- Body shell of a 39 g toy quadcopter that looks like a race car. It covers the electronics and must add as little mass as possible.
- Datum: floor z = 0, centre line y = 0, nose toward -x. All in mm.
- Sits on two 3.4 bosses with tops at x = -50.8, z = 19.9 and x = 42.2, z = 18.5. Both lean 20 degrees toward the nose and take 1.7 screws with 3.7 washer heads.
- Drops between four rotor rings, 37.6 across, centred at x = -42.7 and 41.3, y = ±23. Each pair leaves 8.4 between the rings.
- Passes over cross members at x = -41 and 43, whose tops lie at z = 16.5 near the centre line.
- Stays behind the front bumper, whose nearest edge runs across at x = -58.3, z = 12.8.
- An antenna inside reaches z = 26.5 near x = -15. Nothing may pass z = 30.
- A lens, 17.2 x 2.2, comes up through the roof from x = 15.3 to 32.5. A label 4.9 wide lies from x = -37 to -7.2.
- Indoor knocks; coloured outside; 50,000 a year.

Mass decides this part, so it is a skin: printed PET film, vacuum formed to 0.3 mm and trimmed on a router.

Every wall must release upward from the tool. The fuselage flanks open downward by 3 degrees, the skirt by 6 and the side pods by 16 to 18. Rounded edges keep the film from thinning at corners, and the stepped pods stiffen the wide middle.

The fuselage narrows to pass between the rings. The rim is cut at z = 12.6, with an arch up to 18.6 over the front cross member and up to 17.2 over the rear one, so the film doesn't rest on them.

Each screw sits in a dish with a 3.9 mm floor square to its leaning boss, so the 3.7 mm washer lies flat. The 2.2 mm holes leave 0.5 mm for the screws to find their bosses.

The lens gets a slot with 0.1 mm of play all round. The label gets a bed that curves in one direction only, so it lies down without creasing.

CAD program (CadQuery, mm):

```python
"""Canopy."""

import math
import cadquery as cq

FRONT, REAR, LEFT, RIGHT = -1, 1, -1, 1
LEAN = 20
WHEELBASE, TRACK = 84, 46
FEET_MID_X = 6.5
FOOT_R = 3.4
CANOPY_SEAT = {FRONT: (-8, 23.1), REAR: (0, 18.8)}  # aft of the rotors, and height
CANOPY_WALL = 0.3
CANOPY_FOOT, FLANK_DRAFT, CREASE = 10.4, 3, 0.3
CANOPY_ROWS = [
    (-55, 19, 2.1, 0.3, 3.7, 15.8),
    (-51, 20.5, 2.2, 0.3, 3.6, 16.6),
    (-47, 21.9, 2.4, 0.3, 3.8, 17.8),
    (-42, 23.5, 2.8, 0.3, 3.7, 19.4),
    (-37, 25, 3.8, 0.4, 4.7, 19.4),
    (-29, 27.2, 7, 1.2, 8.6, 18.4),
    (-22, 28.6, 7.9, 1.7, 11.9, 16.9),
    (-15.5, 29.5, 8.1, 1.9, 13.7, 17.4),
    (-6, 30, 7.9, 2, 12.8, 18.9),
    (2, 29.9, 7.8, 2, 11.8, 18.9),
    (15, 27.2, 6.7, 1.5, 9.8, 17.9),
    (24, 24.6, 5.5, 1.1, 8.1, 16.9),
    (33, 21.8, 4.1, 0.6, 5.8, 16.4),
    (38, 20.4, 3, 0.4, 4.3, 16.8),
    (43, 19.6, 2.6, 0.3, 3.7, 17),
]
NOSE_DEPTH, TAIL_DEPTH = 3, 4
COCKPIT_X, COCKPIT_STEP = (-20, -8, 2.2), 0.6  # where it starts to rise, stands fully proud, and ends
COCKPIT_EDGE, COCKPIT_EDGE_Z, COCKPIT_RAKE = [(0, 0), (-4.2, 8), (-22, 15)], 32, 38
SKIRT = ([(-32, 0, 0), (-32, 6, 0), (-27.3, 10.8, -1), (-11.6, 22.9, 1.3), (14.7, 23.1, -0.7), (24.8, 16, -1.2), (34, 5.6, 0), (34, 0, 0)], CANOPY_FOOT, 6, (0, 0, 15.6), 0, 0, 1.5)
LOWER_POD = ([(-14.8, 0, 0), (-14.6, 16.6, 0), (-11, 21.4, 0.8), (10.8, 21.6, 0), (12.6, 17, 0), (12.6, 0, 0)], 13.9, 18, (0, 20, 17.6), 0, 8, 1.2)
UPPER_POD = ([(-16.8, 0, 0), (-16.6, 14, 0), (-14.2, 17.8, 0), (-4.6, 17.4, 0), (-1.6, 19.8, 0.3), (12.8, 18.8, 0), (29, 8.2, 0), (29, 0, 0)], 13.4, 16, (-5, 13, 20.8), 4, 10, 1.2)
WING = ([(-55.6, 0, 0), (-57.2, 12, -1.1), (-46.5, 4.4, 0), (-46.5, 0, 0)], CANOPY_FOOT, 3, (0, 0, 15.6), 0, 0, 0.5)
RIM_Z, ARCH_R = 12.6, 4
ARCHES = [(-45.5, -33.5, 18.6), (33, 53, 17.2)]  # trimmed out of the rim over the two bridges: from, to and height
SEAT_D, SEAT_FLARE, SEAT_HOLE_D = 3.9, 24, 2.2
LABEL_X = (-37, -7.2)
LABEL_W = 4.9
LABEL_R = 1.4
STRIP_X = (15.3, 32.5)
STRIP_W = 2.2
STRIP_PLAY = 0.1
STRIP_FOOT = 1.6
SIN, COS, TAN = (f(math.radians(LEAN)) for f in (math.sin, math.cos, math.tan))
THRUST = cq.Vector(-SIN, 0, COS)


def axle(end, aft=0, y=0, height=0):
    """The plane square to the rotors' leaning axis, at a point given from midway between the feet of the front or the rear motor mounts."""
    foot = cq.Vector(FEET_MID_X + end * WHEELBASE / 2, y, FOOT_R * SIN)
    return cq.Plane(foot + cq.Vector(COS, 0, SIN) * aft + THRUST * height, cq.Vector(COS, 0, SIN), THRUST)


def seat_plane(end):
    aft, height = CANOPY_SEAT[end]
    return axle(end, aft, 0, height)


def above(plane):
    """A large block standing on a plane, to trim with."""
    return cq.Workplane(plane).box(200, 200, 60, centered=(True, True, False))


def turned(profile):
    """A solid of revolution about z from points (r, z)."""
    return cq.Workplane("XZ").polyline(profile).close().revolve(360, (0, 0, 0), (0, 1, 0))


def canopy_row(x):
    """The row at any x, on curves that pass through CANOPY_ROWS and don't overshoot them."""
    rows = CANOPY_ROWS
    rates = [[(v - u) / (b[0] - a[0]) for u, v in zip(a, b)] for a, b in zip(rows, rows[1:])]
    slopes = [rates[0], *([2 * p * q / (p + q) if p * q > 0 else 0 for p, q in zip(a, b)] for a, b in zip(rates, rates[1:])), rates[-1]]
    k = min(max(sum(row[0] <= x for row in rows) - 1, 0), len(rows) - 2)
    step = rows[k + 1][0] - rows[k][0]
    t = (x - rows[k][0]) / step
    return [(1 + 2 * t) * (1 - t) ** 2 * a + t * (1 - t) ** 2 * step * p + t * t * (3 - 2 * t) * b + t * t * (t - 1) * step * q
            for a, b, p, q in zip(rows[k], rows[k + 1], slopes[k], slopes[k + 1])]


def half_section(x, inset):
    """Crown, shoulder, waistline and foot of the fuselage as (y, z), moved in square to its skin."""
    def corners(x):
        _, crown, shoulder, drop, waist, level = canopy_row(x)
        return [cq.Vector(0, crown), cq.Vector(shoulder, crown - drop), cq.Vector(waist, level),
                cq.Vector(waist + (level - CANOPY_FOOT) * math.tan(math.radians(FLANK_DRAFT)), CANOPY_FOOT)]

    here, ahead = corners(x), corners(x + 0.1)
    facets = []
    for a, b, c, d in zip(here, here[1:], ahead, ahead[1:]):
        normal = cq.Vector(a.y - b.y, b.x - a.x).normalized()
        facets.append((normal, normal.dot(a) - inset * math.hypot(1, normal.dot(c + d - a - b) / 0.2)))
    lines = [(cq.Vector(1, 0), 0), *facets, (cq.Vector(0, 1), CANOPY_FOOT - (inset > 0))]
    return [((p * m.y - q * n.y) / (n.x * m.y - n.y * m.x), (q * n.x - p * m.x) / (n.x * m.y - n.y * m.x)) for (n, p), (m, q) in zip(lines, lines[1:])]


def fuselage_section(x, half):
    """The closed section through those corners: a crowned roof, flat flanks and blended creases."""
    def towards(a, b, share):
        return a + (b - a) * share

    edges, rim = [], []
    for side in (RIGHT, LEFT):
        crown, shoulder, waist, foot = (cq.Vector(x, side * y, z) for y, z in half)
        roof_end, flank_top = towards(shoulder, crown, CREASE / 2), towards(shoulder, waist, CREASE / 2)
        flank_end, wall_top = towards(waist, shoulder, CREASE / 2), towards(waist, foot, CREASE / 2)
        edges += [
            cq.Edge.makeBezier([roof_end, shoulder, flank_top]),
            cq.Edge.makeLine(flank_top, flank_end),
            cq.Edge.makeBezier([flank_end, waist, wall_top]),
            cq.Edge.makeLine(wall_top, foot),
        ]
        rim.append((roof_end, foot))
    edges.append(cq.Edge.makeBezier([rim[0][0], crown, rim[1][0]]))
    edges.append(cq.Edge.makeLine(rim[0][1], rim[1][1]))
    return cq.Wire.assembleEdges(edges)


def round_end(x, half, depth):
    """Sections that close the fuselage over a depth beyond x."""
    level = half[2][1] - 1.5
    for angle in (18, 36, 52, 66, 76):
        across, along = math.cos(math.radians(angle)), math.sin(math.radians(angle)) / math.sin(math.radians(76))
        yield fuselage_section(x + depth * along, [(y * across, z if z < level else level + (z - level) * across**0.5) for y, z in half])


def cockpit_rise(x):
    """How far the cockpit stands proud of the engine cover."""
    t = min(max((x - COCKPIT_X[0]) / (COCKPIT_X[1] - COCKPIT_X[0]), 0), 1)
    return COCKPIT_STEP * t * t * (3 - 2 * t)


def fuselage(start, stop, inset):
    """The fuselage between two stations; inset(x) moves its skin in."""
    first, last = CANOPY_ROWS[0][0], CANOPY_ROWS[-1][0]
    count = round((stop - start) / 2.5)
    stations = [start + (stop - start) * k / count for k in range(count + 1)]
    sections = [fuselage_section(x, half_section(x, inset(x))) for x in stations]
    if start == first:
        sections = [*round_end(first, half_section(first, inset(first)), inset(first) - NOSE_DEPTH)][::-1] + sections
    if stop == last:
        sections += round_end(last, half_section(last, inset(last)), TAIL_DEPTH - inset(last))
    return cq.Workplane(obj=cq.Solid.makeLoft(sections))


def outside_wall(start, end, bulge, base, shift, angle):
    """All that lies outside one drafted wall of a tier, whose foot is moved in by shift."""
    chord = cq.Vector(end[0] - start[0], end[1] - start[1], 0)
    along = chord.normalized()
    out = cq.Vector(-along.y, along.x, 0)
    middle = cq.Vector((start[0] + end[0]) / 2, (start[1] + end[1]) / 2, base) + out * bulge
    slope = math.tan(math.radians(angle))
    centre = -(chord.Length**2 / 4 + bulge**2) / (2 * bulge) if bulge else 0
    reach = centre if bulge < 0 else 80
    profile = [(slope - shift, -1), (-14 * slope - shift, 14), (reach, 14), (reach, -1)]
    plane = cq.Workplane(cq.Plane(middle, out, along))
    if not bulge:
        return plane.polyline(profile).close().extrude(80, both=True)
    # drawn across the axis, which keeps the seam off the wall
    return plane.polyline([(2 * centre - x, z) for x, z in profile]).close().revolve(360, (centre, 0, 0), (centre, 1, 0))


def tier(shape, inset):
    """A step of the side pods, the skirt or the nose wing, across both sides."""
    outline, foot, angle, roof_point, fall_aft, fall_out, edge_r = shape
    fall_x, fall_y = math.tan(math.radians(fall_aft)), math.tan(math.radians(fall_out))
    normal = cq.Vector(fall_x, fall_y, 1).normalized()
    roof = cq.Plane(cq.Vector(*roof_point) - normal * inset, cq.Vector(1, 0, -fall_x), normal)
    outline = [(x, y or -3, bulge) for x, y, bulge in outline]
    base = foot - inset
    shift = inset * (1 - math.sin(math.radians(angle))) / math.cos(math.radians(angle))

    outsides, before = [], math.pi
    for (x0, y0, bulge), (x1, y1, _) in zip(outline, outline[1:]):
        wall = outside_wall((x0, y0), (x1, y1), bulge, base, shift, angle)
        heading = math.atan2(y1 - y0, x1 - x0)
        if heading > before:  # an inner corner
            outsides[-1] = outsides[-1].intersect(wall)
        else:
            outsides.append(wall)
        before = heading

    low_x, high_x = min(x for x, _, _ in outline) - 1, max(x for x, _, _ in outline) + 1
    body = cq.Workplane("XY", origin=(low_x, -3, base)).box(high_x - low_x, 33, 13, centered=False)
    for outside in outsides:
        body = body.cut(outside)
    body = body.cut(above(roof))

    def upright(edge):
        low = min(edge.startPoint().z, edge.endPoint().z)
        return low < foot + 0.1 and edge.Center().z > foot + 0.2 and edge.Center().y > 0

    body = body.edges().filter(upright).fillet(edge_r + 0.35 - inset)
    body = body.faces(">Z").edges().filter(lambda edge: edge.Center().y > 0).fillet(edge_r - inset)
    body = body.intersect(above(cq.Plane((0, 0, 0), (1, 0, 0), (0, 1, 0))))
    return body.mirror("XZ", union=True)


def crown(x):
    """A point (x, z) of the canopy's centre line."""
    (_, top), (_, shoulder) = half_section(x, -cockpit_rise(x) * (x < COCKPIT_X[2]))[:2]
    return x, top - (top - shoulder) * (1 - CREASE / 2) / 2


def label_arc(lift):
    """Three points of the label's bed in the side view, lifted square to it."""
    ends = [crown(x) for x in (LABEL_X[0], sum(LABEL_X) / 2, LABEL_X[1])]
    arc = cq.Edge.makeThreePointArc(*(cq.Vector(x, z + 0.1, 0) for x, z in ends))
    points = [arc.positionAt(t) for t in (0, 0.5, 1)]
    lifted = [p + (p - arc.arcCenter()).normalized() * lift for p in points]
    return [(p.x, p.y) for p in lifted]


def label_slab(low, high):
    """The label's outline between two heights over its bed."""
    under, top = label_arc(low), label_arc(high)
    return (
        cq.Workplane("XZ")
        .moveTo(*under[0])
        .threePointArc(under[1], under[2])
        .lineTo(*top[2])
        .threePointArc(top[1], top[0])
        .close()
        .extrude(LABEL_W / 2, both=True)
        .edges("%LINE and (not |Y)")
        .fillet(LABEL_R)
    )


def strip_plane(lift):
    """A plane along the engine cover's ridge, under the light strip."""
    (x0, z0), (x1, z1) = (crown(x) for x in STRIP_X)
    return cq.Plane(((x0 + x1) / 2, 0, (z0 + z1) / 2 + lift), (x1 - x0, 0, z1 - z0), (z0 - z1, 0, x1 - x0))


def strip_slab(grow, low, high):
    """The light strip's outline, grown all round, between two heights over the ridge; its walls are upright."""
    return (
        cq.Workplane("XY", origin=(sum(STRIP_X) / 2, 0, RIM_Z))
        .slot2D(STRIP_X[1] - STRIP_X[0] + 2 * grow, STRIP_W + 2 * grow)
        .extrude(STRIP_X[1])
        .intersect(above(strip_plane(low)))
        .cut(above(strip_plane(high)))
    )


def screw_dish(end, wall=0):
    """The dished seat of a canopy screw."""
    r, depth, flare = SEAT_D / 2 + wall * 0.7, 3, math.tan(math.radians(SEAT_FLARE))
    dish = turned([(0, -wall), (r, -wall), (r + (depth + wall) * flare, depth), (0, depth)])
    return cq.Workplane(obj=dish.val().moved(cq.Location(seat_plane(end))))


def canopy_form(inset):
    """The canopy as a solid: its outside, or, moved in by the film, the forming tool."""
    first, last = CANOPY_ROWS[0][0], CANOPY_ROWS[-1][0]
    beyond, half, rake = COCKPIT_X[2] + 10, COCKPIT_EDGE[-1][1], math.radians(COCKPIT_RAKE)
    # nose and cockpit, which ends in a raked, arrow-shaped step; then the engine cover
    form = fuselage(first, COCKPIT_X[2] + 2, lambda x: inset - cockpit_rise(x))
    arrow = [*((x, -y) for x, y in COCKPIT_EDGE), (beyond, -half), (beyond, half), *COCKPIT_EDGE[:0:-1]]
    edge_z = COCKPIT_EDGE_Z - inset / math.sin(rake)
    outline = cq.Wire.makePolygon([cq.Vector(x, y, edge_z) for x, y in arrow], close=True)
    sweep = cq.Vector(math.sin(rake), 0, -math.cos(rake)) * (COCKPIT_EDGE_Z / math.cos(rake))
    form = form.cut(cq.Workplane(obj=cq.Solid.extrudeLinear(outline, [], sweep)))
    form = form.union(fuselage(COCKPIT_X[1], last, lambda x: inset))
    for shape in (SKIRT, LOWER_POD, UPPER_POD, WING):
        form = form.union(tier(shape, inset))
    form = form.union(label_slab(-1 - inset, -inset))
    for end in CANOPY_SEAT:
        form = form.cut(screw_dish(end, inset))
    return form


canopy = canopy_form(0).intersect(above(cq.Plane((0, 0, RIM_Z), (1, 0, 0), (0, 0, 1))))
canopy = canopy.cut(canopy_form(CANOPY_WALL))
# trimmed after forming: an arch over each bridge, the light strip's slot and the two screw holes
for start, stop, height in ARCHES:
    arch = cq.Workplane("XY").box(stop - start, TRACK, height, centered=(False, True, False)).edges("|Y").fillet(ARCH_R)
    canopy = canopy.cut(arch.translate((start, 0, 0)))
canopy = canopy.cut(strip_slab(STRIP_PLAY, -STRIP_FOOT, 1))
for end in CANOPY_SEAT:
    middle = seat_plane(end).origin - THRUST * (CANOPY_WALL / 2)
    canopy = canopy.cut(cq.Workplane("XY", origin=middle.toTuple()).cylinder(SEAT_HOLE_D, SEAT_HOLE_D / 2))

result = canopy
```
